- The link between shoulder joint J2 and elbow joint J3 of a small robot arm, 250 mm apart on parallel axes.
- Datum: J2 axis and the arm's middle plane; y is positive on the drive side.
- J2: a reducer ring of 110 mm, with twelve M4 screws on a 102 mm circle, seats at y = 27.5. Its input shaft ends in a 10 × 19 × 5 mm bearing at y = 22.5 to 27.5, on a 2 mm wave washer. A 50 × 65 × 7 mm bearing sits at y = -59 to -52.
- The shoulder leaves a gap from y = -61 to 61, 61.5 mm in radius.
- J3: a reducer with a 70 mm pilot and sixteen M3 threads on a 62 mm circle ends at y = 69.5. Its input shaft runs in this link, in a 12 × 24 × 6 mm bearing at y = 71.6 to 77.6 and a 10 × 19 × 4 mm seal at y = 79.5 to 83.5. It stands 30 mm into the elbow, which is 133 mm wide.
- A separate plate supports the elbow's other side; its joint face is y = -59.
- The J3 motor, 40 mm square and 95 mm long, drives by belt over 160.4 mm.
- Peak torque: 127 N m at J2, 69 at J3.
- 1,500 a year.

The elbow has to come on sideways over 30 mm of shaft, so this link has a cheek on the drive side only. The far side ends in a flat face at y = -59 for the separate plate.

Motor and wiring need a closed room inside. I cast the link in A356 in a metal mould, with sand cores for the room and the fork; a billet would weigh 16 kg. The barrel is 118 mm wide, which leaves 2 mm to the shoulder on each side, and its walls are mostly 5 to 6 mm thick, but only about 3 mm round the reducer, and 1 mm at its mouth, where twelve scallops make room for the drill's collet.

The 110 mm reducer seat is 31.5 mm deep, so most of the reducer disappears into the barrel. The fork's floor lies 130 mm above J2, and the motor fits below it. Two round scoops in the fork's edges let the forearm fold further. On the drive side, a rim at y = 85 surrounds the belt and takes its cover.

The part in CadQuery (millimetres):

```python
"""Upper arm."""

import math
import cadquery as cq


def polar(radius, angle, centre=(0, 0)):
    return centre[0] + radius * math.cos(math.radians(angle)), centre[1] + radius * math.sin(math.radians(angle))


def bolt_circle(pcd, count, start=0, centre=(0, 0)):
    return [polar(pcd / 2, start + 360 * k / count, centre) for k in range(count)]


def swung(spots, angle, centre):
    """Spots or nodes, turned by angle and moved to centre."""
    return [(*polar(math.hypot(a, b), angle + math.degrees(math.atan2(b, a)), centre), *rest) for a, b, *rest in spots]


def mirrored(half):
    """The half, then its mirror image in the first coordinate."""
    return [*half, *((-a, b, *rest) for a, b, *rest in half[::-1])]


def rounded(corners, radius=0):
    """Nodes (centre, radius; negative where hollow) of a counter-clockwise polygon with filleted corners."""
    nodes = []
    for before, corner, after in zip([corners[-1], *corners], corners, [*corners[1:], corners[0]]):
        r, here = corner[2] if len(corner) > 2 else radius, cq.Vector(*corner[:2])
        back, on = (cq.Vector(*before[:2]) - here).normalized(), (cq.Vector(*after[:2]) - here).normalized()
        turn = on.cross(back).z
        centre = here + (back + on) * (r / abs(turn))
        if not nodes or math.dist(nodes[-1][:2], (centre.x, centre.y)) > 1e-6:
            nodes.append((centre.x, centre.y, math.copysign(r, turn)))
    return nodes


def oblong(a0, a1, b0, b1, radius=0):
    return rounded([(a0, b0), (a1, b0), (a1, b1), (a0, b1)], radius)


UPPER_ARM = 250
CENTRE = [(0, 0)]
J3_AT = (0, UPPER_ARM)
DRAFT, MOULD_DRAFT = math.tan(math.radians(1.1)), math.tan(math.radians(2))
STOCK = 1.5  # on cast faces that are machined
CAST_FILLET = 1.6
LEAD_IN = 0.4  # chamfer of seats, spigots and shaft ends
SPIGOT_ROOM = 6
TIGHT = 0.01
MARK = dict(wide=3.2, deep=0.8)  # two such grooves line up at each joint's zero
PITCH = {4: 0.7, 6: 1}
CLEAR = {3: 3.4}
CAP_HEAD = {3: (5.5, 2.5)}  # ISO 4762: across, key
BEARING = {"6800": (10, 19, 5), "6810": (50, 65, 7), "6901": (12, 24, 6)}
DOWEL = (4, 10)
SNAP_RING = {24: dict(groove=25, thick=1)}
RING_PLAY, GROOVE_PLAY = 0.02, 0.1
CUP_PLUG = dict(bore=14)  # DIN 443, shuts a datum bore
HAT = {25: dict(od=110, pcd=102, start=15, width=35),
       20: dict(spline=70, spline_pcd=62, count=16, screw=3, width=28.5)}
INPUT = {20: dict(bearing="6901", bearing_at=30.6, seal=(10, 19, 4), seal_at=38.5, neck=(25, 3.5), motor_at=36)}
WAVE_WASHER = (15, 18.6, 2)
TAIL_SEAT = BEARING["6800"][2] + WAVE_WASHER[2]
BELT = {"J3": dict(span=160.4)}
SMALL_PLATE = dict(slots=[(0, 27), (0, -27)], nodes=mirrored([(1.5, -27, 5.5), (15.5, -17, 5.5), (15.5, 17, 5.5), (1.5, 27, 5.5)]))
SLIDE = 1.5

RIM, RIM_WALL = 85, 4
SHOULDER_GAP = 61
J2_SEAT = SHOULDER_GAP + 1.5 - HAT[25]["width"]
ARM_HALF, FORK_HALF, FORK_FLOOR, ARM_WALL = 59, 68.5, 130, 4.5
J3_SEAT = FORK_HALF + 1 - HAT[20]["width"]
WAIST = [(445.5, 190, -400), (*J3_AT, 49), (-445.5, 190, -400)]
ARM_SIDE, CHEEK = [(0, 0, 57.5), *WAIST], [(-13.5, 98, 37), (13.5, 98, 37), *WAIST]
CHEEK_SCREWS = mirrored([(42, 130), (42, UPPER_ARM)])
FORK = rounded(mirrored([(60, FORK_FLOOR, 25), (FORK_HALF, 182, 60), (FORK_HALF, 330, 5)]))
ARM_SCOOPS, ARM_SCOOP_R = [((-54, 62), 54, 1), ((53, 85), 131, -1)], 68
ARM_BLEND = dict(radius=7, ends=(85, 100))
J3_BELT_ANGLE = -88  # the motor stands midway between the scoops
J3_MOTOR = polar(BELT["J3"]["span"], J3_BELT_ANGLE, J3_AT)
ARM_STOPS = mirrored([(39.5, 63)])
ARM_PLATE = dict(screws=[(0, 71), *mirrored([(33, 88), (20, 124)])], dowels=[(33, 104)], window=oblong(-21, 21, 80, 116, 9))
FRONT_THREAD = 106


def outline(nodes, axis="Y", level=0, grow=0):
    """A closed wire of arcs round the nodes, joined by their tangents."""
    if axis == "X":
        sketch = cq.Workplane("YZ", origin=(level, 0, 0))
    else:
        sketch = cq.Workplane("XZ", origin=(0, level, 0))
    if len(nodes) == 1:
        a, b, r = nodes[0]
        return sketch.moveTo(a, b).circle(r + grow)
    normals = [math.degrees(math.atan2(q[1] - p[1], q[0] - p[0]) - math.acos((p[2] - q[2]) / math.dist(p[:2], q[:2])))
               for p, q in zip(nodes, [*nodes[1:], nodes[0]])]
    arcs = []
    for (a, b, r), start, end in zip(nodes, [normals[-1], *normals], normals):
        sweep = (end - start) % 360 if r >= 0 else -((start - end) % 360)
        arcs.append([polar(r + grow, start + sweep * t, (a, b)) for t in (0, 0.5, 1)])
    sketch = sketch.moveTo(*arcs[0][0])
    for arc, following in zip(arcs, [*arcs[1:], arcs[0]]):
        if math.dist(arc[0], arc[2]) > 1e-6:
            sketch = sketch.threePointArc(arc[1], arc[2])
        sketch = sketch.lineTo(*following[0])
    return sketch.close()


def prism(nodes, axis, start, end, grow=0):
    return outline(nodes, axis, start, grow).extrude(end - start if axis == "X" else start - end)


def lofted(nodes, *sections):
    """A ruled loft along y through (level, growth) of one outline."""
    return cq.Workplane(obj=cq.Solid.makeLoft([outline(nodes, "Y", level, grow).val() for level, grow in sections], True))


def drawn(nodes, y0, y1, true_at):
    """A cast body along y with draft from the parting at y = 0; it has the nodes' size at y = true_at."""
    return lofted(nodes, *((y, (true_at - abs(y)) * DRAFT) for y in sorted({y0, y1, max(0, y0)})))


def hollow(nodes, floor, mouth, grow=0):
    """A cast pocket along y that widens toward its mouth."""
    pocket = lofted(nodes, (floor, grow - (mouth - floor) * MOULD_DRAFT), (mouth, grow))
    return pocket.faces("<Y").edges().fillet(CAST_FILLET)


def boss(spot, radius, root, top):
    return lofted([(*spot, radius)], (root, (top - root) * MOULD_DRAFT), (top, 0))


def rods(spots, d, start, end):
    return cq.Workplane("XZ", origin=(0, start, 0)).pushPoints(spots).circle(d / 2).extrude(start - end)


def scoop(tip, slope, side, radius, grow=0, length=170):
    """A round hollow whose lowest line runs through tip (x, z) at slope."""
    x, z = polar(-30, slope, polar(radius, slope + 90 * side, tip))
    (ux, uz), (wx, wz) = polar(1, slope + 90 * side), polar(1, slope)
    return cq.Workplane(cq.Plane((x, 0, z), (ux, 0, uz), (wx, 0, wz))).circle(radius + grow).extrude(length)


def fork_gap(grow=0):
    """Room for the elbow, and for the forearm at both ends of its swing."""
    return [prism(FORK, "X", -80, 80, grow), *(scoop(*where, ARM_SCOOP_R - 1, grow, 190) for where in ARM_SCOOPS)]


def drill_point(d):
    return d / 2 / math.tan(math.radians(70))


def hole_profile(kind, d, depth):
    """Corners (radius, z) of a hole below z = 0."""
    r, deep = d / 2, -depth
    if kind in ("tap", "ream"):
        # the drilling under a blind thread or reamed hole
        pilot, bottom = (d - PITCH[d], depth + 2.5 * PITCH[d]) if kind == "tap" else (round(d - 0.2, 1), depth + 1)
        return [(0, 0), (r, 0), (r, deep), (pilot / 2, deep), (pilot / 2, -bottom), (0, -bottom - drill_point(pilot))]
    if kind == "spigot":
        return [(r - LEAD_IN, 0), (r + SPIGOT_ROOM, 0), (r + SPIGOT_ROOM, deep), (r, deep), (r, -LEAD_IN)]
    mouth = [(r + LEAD_IN, 0), (r, -LEAD_IN)] if kind == "seat" else [(r, 0)]
    return [(0, 0), *mouth, (r, deep), (0, deep)]


def holes(kind, way, level, spots, d, depth):
    """Round features in a face that looks along way. Kinds: tap (blind), ream (blind), seat (bored, with lead-in),
    spigot (milled round the outside), bore (plain)."""
    tool = cq.Workplane("XZ").polyline(hole_profile(kind, d, depth)).close().revolve(360, (0, 0, 0), (0, 1, 0)).val()
    side = -1 if way[0] == "-" else 1
    tools = []
    for a, b in spots:
        if way[1] == "X":
            plane = cq.Plane(origin=(level, a, b), normal=(side, 0, 0))
        else:
            plane = cq.Plane(origin=(a, level, b), normal=(0, side, 0))
        tools.append(tool.moved(cq.Location(plane)))
    return cq.Workplane("XY").newObject(tools)


def pocket(way, level, nodes, height):
    """A milled face or window: all within the nodes goes, from level up by height."""
    return prism(nodes, way[1], level, level + (-height if way[0] == "-" else height))


def origin_mark(way, surface, ends, stock=0.5):
    return pocket(way, surface + MARK["deep"] * (1 if way[0] == "-" else -1), [(*end, MARK["wide"] / 2) for end in ends], MARK["deep"] + stock)


hat, shaft = HAT[20], INPUT[20]
_, outside, wide = BEARING[shaft["bearing"]]
seal_top = shaft["seal_at"] + shaft["seal"][2]
face, shoulder, floor, top = (J3_SEAT + z for z in (hat["width"], shaft["bearing_at"] + wide, shaft["motor_at"], seal_top))

# the cast skin
step = (
    cq.Workplane("XY")
    .box(160, 40, 210, centered=(True, False, False))
    .translate((0, ARM_HALF, -80))
    .cut(drawn([*CHEEK[:2], (60, 200, 20), (-60, 200, 20)], ARM_HALF - 1, 105, RIM))
)

cast_face = -ARM_HALF - STOCK
rounded_side = prism(ARM_SIDE, "Y", cast_face - 0.2, 0, 0.9).faces("<Y").edges().fillet(ARM_BLEND["radius"])
blend = (
    cq.Workplane("YZ")
    .polyline([(cast_face - 1, -70), (cast_face + 6, -70), (cast_face + 6, ARM_BLEND["ends"][0]), (cast_face - 1, ARM_BLEND["ends"][1])])
    .close()
    .extrude(70, both=True)
    .cut(rounded_side)
)

# the cast pocket under the side cover, less the bosses of its screws
mouth = RIM + STOCK + 1
belt_room = hollow(CHEEK, floor + 1, mouth, -RIM_WALL)
for spot in CHEEK_SCREWS:
    belt_room = belt_room.cut(boss(spot, 4.5, floor + 1, mouth))

arm = (
    drawn(ARM_SIDE, cast_face, RIM + STOCK, RIM)
    .cut(step)
    .cut(blend)
    .cut(belt_room)
    .union(boss(J3_AT, 16, floor, top))
    .cut(hollow([(0, 0, HAT[25]["od"] / 2 - STOCK)], J2_SEAT + STOCK, ARM_HALF + 1))
)

# the room of harness and J3 motor
room = (
    prism([(0, 0, 53), (0, 135, 44)], "Y", 5 - ARM_HALF, ARM_HALF - 5)
    .faces("|Y").edges().fillet(2.5)
    .union(prism(oblong(-40, 42, 65, 124, 24), "Y", 40, 68))
)
for tool in fork_gap(ARM_WALL):
    room = room.cut(tool)
room = room.cut(rods(CENTRE, HAT[25]["od"] + 10, J2_SEAT - 12, 70))
for x, z in ARM_STOPS:
    for y in (-72, 42):
        room = room.cut(prism([(x, z, 8), (1.3 * x, z, 9)], "Y", y, y + 30))
room = (
    room
    .cut(rods(CENTRE, 73, -70, -49))
    .cut(rods(ARM_PLATE["screws"] + ARM_PLATE["dowels"], 9, -70, -47))
    .union(rods(CENTRE, 58, -85, -40))
    .union(prism(ARM_PLATE["window"], "Y", -85, -40))
    .union(prism(swung(oblong(-21.5, 21.5, -22.5, 22.5, 5), J3_BELT_ANGLE + 90, J3_MOTOR), "Y", 55, 100))
)

# the fork
fork, *scoops = fork_gap()
for tool in scoops:
    fork = fork.union(tool)

arm = arm.cut(room).cut(fork)

# plate face, support bearing seat, plate screws and dowel
arm = (
    arm
    .cut(pocket("-Y", -ARM_HALF, oblong(-95, 95, -95, 180, 30), STOCK))
    .cut(holes("seat", "-Y", -ARM_HALF, CENTRE, BEARING["6810"][1] - TIGHT, BEARING["6810"][2]))
    .cut(holes("tap", "-Y", -ARM_HALF, ARM_PLATE["screws"], 4, 8.5))
    .cut(holes("ream", "-Y", -ARM_HALF, ARM_PLATE["dowels"], DOWEL[0], 5.5))
)

# cover face, reducer seat, tail bearing seat and datum bore
arm = (
    arm
    .cut(pocket("+Y", RIM, oblong(-85, 85, 25, 335, 30), STOCK))
    .cut(holes("seat", "+Y", ARM_HALF, CENTRE, HAT[25]["od"], ARM_HALF - J2_SEAT))
    .cut(holes("seat", "+Y", J2_SEAT, CENTRE, BEARING["6800"][1], TAIL_SEAT))
    .cut(holes("bore", "+Y", J2_SEAT - TAIL_SEAT, CENTRE, CUP_PLUG["bore"], 5.5))
)

# room for the drill's collet, reducer bolts
ring_bolts = bolt_circle(HAT[25]["pcd"], 12, HAT[25]["start"])
arm = (
    arm
    .cut(holes("bore", "+Y", ARM_HALF, ring_bolts, 12, 6))
    .cut(holes("tap", "+Y", J2_SEAT, ring_bolts, 4, 9.5))
)

# circular spline pilot, input bearing seat and its snap ring groove
ring = SNAP_RING[outside]
arm = (
    arm
    .cut(holes("seat", "-Y", face - 1.5, [J3_AT], hat["spline"], 1.5))
    .cut(holes("seat", "-Y", face, [J3_AT], outside, shoulder - face))
    .cut(holes("bore", "-Y", J3_SEAT + shaft["bearing_at"] - ring["thick"] - RING_PLAY, [J3_AT], ring["groove"], ring["thick"] + GROOVE_PLAY))
)

# seal seat, shaft passage, neck of the seal
arm = (
    arm
    .cut(holes("seat", "+Y", top, [J3_AT], *shaft["seal"][1:]))
    .cut(holes("bore", "+Y", top, [J3_AT], shaft["seal"][1] - 2, top - shoulder + 0.5))
    .cut(holes("spigot", "+Y", top, [J3_AT], *shaft["neck"]))
)

# spline bolt seats and spline bolts
spline_bolts = bolt_circle(hat["spline_pcd"], hat["count"], 180 / hat["count"], J3_AT)
arm = (
    arm
    .cut(holes("bore", "+Y", floor + 1, spline_bolts, CAP_HEAD[hat["screw"]][0] + 1, 1))
    .cut(holes("bore", "+Y", floor, spline_bolts, CLEAR[hat["screw"]], floor - face))
)

# motor plate seat and bolts, cover screws
arm = (
    arm
    .cut(pocket("+Y", floor, swung([(a, b, r + SLIDE) for a, b, r in SMALL_PLATE["nodes"]], J3_BELT_ANGLE, J3_MOTOR), 3))
    .cut(holes("bore", "+Y", floor, swung(SMALL_PLATE["slots"], J3_BELT_ANGLE, J3_MOTOR), 4, 9.5))
    .cut(holes("tap", "+Y", RIM, CHEEK_SCREWS, 4, 9))
)

# range stop seats and threads
for s, way in ((1, "+Y"), (-1, "-Y")):
    arm = (
        arm
        .cut(holes("bore", way, s * ARM_HALF, ARM_STOPS, 10, 3))
        .cut(holes("tap", way, s * (ARM_HALF - 3), ARM_STOPS, 6, 8))
    )

# accessory threads and origin marks
arm = (
    arm
    .cut(holes("tap", "-X", -51.5, [(75, FRONT_THREAD)], 4, 7))
    .cut(origin_mark("-X", -58, [(54, 0), (60, 0)]))
    .cut(origin_mark("-X", -49, [(67, UPPER_ARM), (72, UPPER_ARM)]))
    .cut(holes("tap", "+X", 49, [(75, 140), (75, 222)], 4, 7))
)

result = arm
```
